This is the middle panel of a robot's rear end, and it guides a charging plug home. Heights are from the floor and radii from the robot's vertical turning axis. The outer surface has a radius of 470 mm up to a height of 56 mm, then leans in to 466 at 199. Neighbouring panels begin 49.5 mm either side of the middle, the base's top is at 25 mm and the cover above begins at 200. A 38 mm round socket sits at height 140, its face at radius 445.5; the plug may arrive 10 mm off. A camera 90 × 25 mm with round ends looks out at height 78. Two steel lugs stand behind the foot, with M4 threads at height 35, 3.5° either side of the middle; their screws also hold a steel band and the bumper's rail on the outside of the foot. A steel shelf lies behind the upper edge, its top at 195.5, with an M4 thread in the middle, at radius 431. Yearly quantity: 500.

The plug has to find a 38 mm socket from 10 mm off. I form a 45° funnel in the skin, from a mouth 80 mm wide and 83 mm high to 40 mm at the throat, which catches a plug up to about 20 mm off. It ends just short of the socket's face, so the socket and not the panel stops the plug.

Funnel, curved skin and fixing tab in one piece call for injection moulding. PC-ABS stands the knocks of docking. The skin is 3 mm throughout, funnel included, so it cools evenly.

The panel is 98 mm wide, which leaves a 0.5 mm seam to each neighbour. The camera's slot gives it 1 mm all round.

A tab inside the upper edge rests on the shelf and takes one screw; two more go through the foot into the lugs. The foot's holes point to the robot's axis, askew to the mould's pull, so they are drilled.

The part in CadQuery (millimetres):

```python
"""Charge panel, the "centre" one."""

import math
import cadquery as cq

END_R = 470  # both ends are arcs about the turning axis
HEM_Z = 56  # lower edge of the shells
SKIN = 3
HEM_ROW = (HEM_Z, END_R, 190, 330, 0)
LEAN_ROWS = [(148, 467.5, 188, 327.5, 3), (165, 467, 196, 326.5, 8), (182, 466.5, 219, 324, 14), (199, 466, 256, 320, 22)]
SHOULDER_ROWS = [LEAN_ROWS[-1], (205, 463.5, 264, 316, 38), (210, 457, 264, 308, 66), (212, 447, 258, 298, 90)]
FASCIA_FOOT, FASCIA_TOP = 26, 199
PANEL_X = 49  # seams of the rear centre panel
FUNNEL_Z, FUNNEL_MOUTH, FUNNEL_THROAT, FUNNEL_Y = 140, 84, 40, 446  # guides the charger's plug; the cone is 84 wide at y = -468, and 80 where it meets the skin
EYE_Z = 78
EYE_W = 90
EYE_H = 25
BAND_ANGLE, BAND_SCREW_Z = 3.5, 35  # screws of the bumper's rail
PANEL_STAY_W = 14
CENTRE_SCREW_R = 431
PANEL_TAB_Z, PANEL_TAB_DRAFT = FASCIA_TOP - SKIN - 0.5, 0.7
CLEAR = {4: 4.5, 5: 5.5}  # ISO 273
SIDES = (1, -1)  # right, left


def polar(radius, angle, centre=(0, 0)):
    return centre[0] + radius * math.cos(math.radians(angle)), centre[1] + radius * math.sin(math.radians(angle))


def body_section(row, inset):
    z, end, corner, half, slope = row
    across, down = polar(inset, slope)
    z, end, corner, half = z - down, end - across, corner - across, half - across
    turn = math.degrees(math.acos((half - corner) / (end - corner)))
    centre = polar(end - corner, -turn)
    side, middle, blend = [polar(corner, -turn * share, centre) for share in (0, 0.5, 1)]
    left_side, left_middle, left_blend = [(-x, y) for x, y in (side, middle, blend)]
    return (
        cq.Workplane("XY", origin=(0, 0, z))
        .moveTo(half, 20)
        .lineTo(*side)
        .threePointArc(middle, blend)
        .threePointArc((0, -end), left_blend)
        .threePointArc(left_middle, left_side)
        .lineTo(-half, 20)
        .close()
        .val()
    )


def body(inset=0):
    """One end of the robot as a solid, or what lies inset under its skin."""
    skirt = [(10, *HEM_ROW[1:]), HEM_ROW]
    wall = [HEM_ROW, LEAN_ROWS[0]]
    solid = cq.Workplane("XY")
    for rows in (skirt, wall, LEAN_ROWS, SHOULDER_ROWS):
        loft = cq.Solid.makeLoft([body_section(row, inset) for row in rows])
        solid = solid.union(loft) if solid.objects and solid.solids().size() else cq.Workplane(obj=loft)
    return solid


def funnel(grow=0):
    slope = (FUNNEL_MOUTH - FUNNEL_THROAT) / 2 / (END_R - 2 - FUNNEL_Y)
    throat = FUNNEL_THROAT / 2 + grow * math.hypot(1, slope)
    start = 0 if grow else -1
    return cq.Workplane(obj=cq.Solid.makeCone(
        throat + slope * start, throat + slope * (30 + start), 30,
        cq.Vector(0, -FUNNEL_Y - start, FUNNEL_Z), cq.Vector(0, -1, 0),
    ))


def panel_tab():
    reach = END_R - CENTRE_SCREW_R
    touch = math.degrees(math.atan2(17, reach) - math.asin(PANEL_STAY_W / 2 / math.hypot(17, reach)))
    x, y = polar(PANEL_STAY_W / 2, touch, (0, -CENTRE_SCREW_R))
    faces = [(r, SKIN / 2 + (r - CENTRE_SCREW_R - 3) * math.tan(math.radians(PANEL_TAB_DRAFT)))
             for r in (CENTRE_SCREW_R - PANEL_STAY_W, END_R)]
    middle = (0, 0, PANEL_TAB_Z + SKIN / 2)
    profile = (
        cq.Workplane("YZ", origin=middle)
        .polyline([(-r, -z) for r, z in faces] + [(-r, z) for r, z in faces[::-1]])
        .close()
        .extrude(PANEL_X, both=True)
    )
    return (
        cq.Workplane("XY", origin=middle)
        .moveTo(-17, -END_R)
        .lineTo(17, -END_R)
        .lineTo(x, y)
        .threePointArc((0, -CENTRE_SCREW_R + PANEL_STAY_W / 2), (-x, y))
        .close()
        .extrude(SKIN, both=True)
        .intersect(profile)
    )


# the panel is what lies between outside and inside, within the outline
outside = body().cut(funnel())
inside = body(SKIN).cut(funnel(SKIN)).cut(panel_tab())
eye = (
    cq.Workplane("XZ", origin=(0, -END_R + 15, EYE_Z))
    .slot2D(EYE_W + 2, EYE_H + 2)
    .extrude(25)
)
outline = (
    cq.Workplane("XY", origin=(0, -420, FASCIA_FOOT))
    .box(2 * PANEL_X, 240, FASCIA_TOP - FASCIA_FOOT, centered=(True, True, False))
    .cut(eye)
)
panel = outside.intersect(outline).cut(inside)

# Holes that lie askew to the mould's pull, and are drilled
band_hole = (
    cq.Workplane("XZ", origin=(0, -END_R, BAND_SCREW_Z))
    .circle(CLEAR[4] / 2)
    .extrude(1.5 * SKIN, both=True)
)
for s in SIDES:
    panel = panel.cut(band_hole.rotate((0, 0, 0), (0, 0, 1), s * BAND_ANGLE))
tab_hole = (
    cq.Workplane("XY", origin=(0, -CENTRE_SCREW_R, PANEL_TAB_Z + SKIN))
    .circle(CLEAR[5] / 2)
    .extrude(1.5 * SKIN, both=True)
)

result = panel.cut(tab_hole)
```
